- Closes the top of a camera and radio housing on a vehicle's mast, and carries the radio antenna.
- Datum: the housing's front edge and its centre line.
- The housing is a folded trough of 2 mm aluminium. Its upper edges are level and 230 mm apart over their outer faces.
- Upright end walls rise past those edges; their inner faces stand 10 and 230 mm behind the front edge.
- The antenna is 500 mm tall and weighs 0.22 kg. It stands 179 mm back and 79 mm to the right, on a 16 mm threaded neck, 12 mm long, with a 4 mm nut below.
- A separate sun roof passes at least 9 mm above.
- The equipment comes out through the end walls, so the top need never open.
- Rain and vibration. Quantity: 200 a year.

As this lid never opens, I weld it in, and save the screws, flanges and gasket that a removable one would need.

It is a plain rectangle of 5052-H32, 220 x 230 mm. The length fills the space between the end walls. The width runs to the outer faces of the trough, so the lid lies on both upper edges and needs no clamping from below while it is welded. At 2 mm it matches the trough's sheet, and both sides of the seam melt alike.

The antenna's hole is 16.2 mm. Its place is a stiff one, 36 mm from the side edge and 51 mm from the rear wall, so the thin sheet does not need a doubler. With 2 mm of sheet and 4 mm of nut, half of the 12 mm neck is left for the cable's plug.

The outline and hole are cut in one laser run, without folds. The lid is coated with the welded housing.

CAD program (build123d, mm):

```python
"""Head lid."""

from build123d import *

GLAND_D = 16
HEAD_FRONT, HEAD_L, HEAD_T, HEAD_WALL_T, HEAD_RECESS = -5, 240, 2, 5, 5
HEAD_SECTION = [(-115, 95), (-108, 20), (-62, 0), (62, 0), (108, 20), (115, 95)]  # (y, height above its floor)
WHIP_AT = (174, 79)


def holes(points, diameter):
    """Round holes in the sketch that is being drawn."""
    with Locations(*points):
        Circle(diameter / 2, mode=Mode.SUBTRACT)


HEAD_INSIDE = (HEAD_RECESS + HEAD_WALL_T, HEAD_L - HEAD_RECESS - HEAD_WALL_T)
WHIP_IN_HEAD = (WHIP_AT[0] - HEAD_FRONT, WHIP_AT[1])

with BuildPart() as lid:
    with BuildSketch():
        with Locations((HEAD_L / 2, 0)):
            Rectangle(HEAD_INSIDE[1] - HEAD_INSIDE[0], 2 * HEAD_SECTION[-1][0])
        holes([WHIP_IN_HEAD], GLAND_D + 0.2)  # N-type bulkhead socket
    extrude(amount=HEAD_T)

result = lid.part
```
